A cable conduit arches over a robot's elbow and must be held near the top of its arch by a support on the level crank there.

- Crank seat: flat and upright, with two M8 threads 40 mm apart on a line that rises forward at 37°. This line and the seat's face are the datum.
- Conduit clamp: a bought block, 84 by 36 mm at its foot, with two M6 through-screws 64 mm apart and the conduit's middle 30 mm above the foot. The middle of its foot belongs 154 mm above the threads' line, square to it, and 30 mm behind the seat's face, on the crank's side.
- The conduit runs at 72° to the seat's face. It lies across the clamp's 84 mm length.
- Conduit and leads pull with up to 100 N in any direction, reversing with each cycle.
- Nuts must be reachable behind the clamp.
- 200 a year.

One bend joins the two faces: a flat upright on the crank and a flange turned up by 72°, the conduit's own angle. The blank is laser-cut from 4 mm S355 and bent once, with a 4 mm inside radius. The clamp's holes are drilled after bending, so bending errors don't shift them.

The worst place is the line of the M8 holes. There 68 mm of width remains, and 100 N on the conduit, 182 mm away, gives 18,200 / (68 × 4² / 6) = 100 MPa. That is low enough for a load that reverses every cycle.

The width of 86 mm supports the clamp's full 84 mm. The flange is 52 mm long, with the clamp centred 30 mm from the bend: its foot stays 12 mm clear of the curve and 4 mm inside the edge. The flange's back is open for the nuts.

The part in CadQuery (millimetres):

```python
"""Conduit bracket. X points up from its lower edge, square to the threads' line, which lies at X = 20; the face at Z = 4 bears on the crank's seat, and the crank is on the +Z side."""

from math import cos, radians, sin
import cadquery as cq

CLEAR = {3: 3.4, 4: 4.5, 5: 5.5, 6: 6.6, 8: 9, 10: 11, 12: 13.5, 16: 17.5}
CLAMP_SCREWS = 64
BRACKET_T = 4
BRACKET_BEND = 72
BRACKET = (157, 86, 52)


def polar(r, angle, centre=(0, 0)):
    return centre[0] + r * cos(radians(angle)), centre[1] + r * sin(radians(angle))


BRACKET_SCREWS = [(20, y) for y in (-20, 20)]
BRACKET_KNEE = (BRACKET[0], 2 * BRACKET_T)  # centre of the bend, in X and Z


def on_flange(along, r):
    """X and Z of a point on the bracket's flange, r from the centre of the bend."""
    return polar(along, BRACKET_BEND, polar(r, BRACKET_BEND - 90, BRACKET_KNEE))


BRACKET_WAY = polar(1, BRACKET_BEND)
CLAMP_ON_BRACKET = cq.Plane(
    origin=(on_flange(30, 2 * BRACKET_T)[0], 0, on_flange(30, 2 * BRACKET_T)[1]),
    xDir=(BRACKET_WAY[0], 0, BRACKET_WAY[1]),
    normal=(BRACKET_WAY[1], 0, -BRACKET_WAY[0]),
)

t, (upright, width, flange) = BRACKET_T, BRACKET
mid_bend = BRACKET_BEND / 2 - 90

bracket = (
    cq.Workplane("XZ")
    .moveTo(0, 0)
    .lineTo(upright, 0)
    .threePointArc(polar(2 * t, mid_bend, BRACKET_KNEE), on_flange(0, 2 * t))
    .lineTo(*on_flange(flange, 2 * t))
    .lineTo(*on_flange(flange, t))
    .lineTo(*on_flange(0, t))
    .threePointArc(polar(t, mid_bend, BRACKET_KNEE), (upright, t))
    .lineTo(0, t)
    .close()
    .extrude(width / 2, both=True)
)
bracket = (
    bracket.copyWorkplane(cq.Workplane("XY", origin=(0, 0, t)))
    .pushPoints(BRACKET_SCREWS)
    .hole(CLEAR[8], t)
)
bracket = (
    bracket.copyWorkplane(cq.Workplane(CLAMP_ON_BRACKET))
    .pushPoints([(0, s * CLAMP_SCREWS / 2) for s in (1, -1)])
    .hole(CLEAR[6], t)
)

result = bracket
```
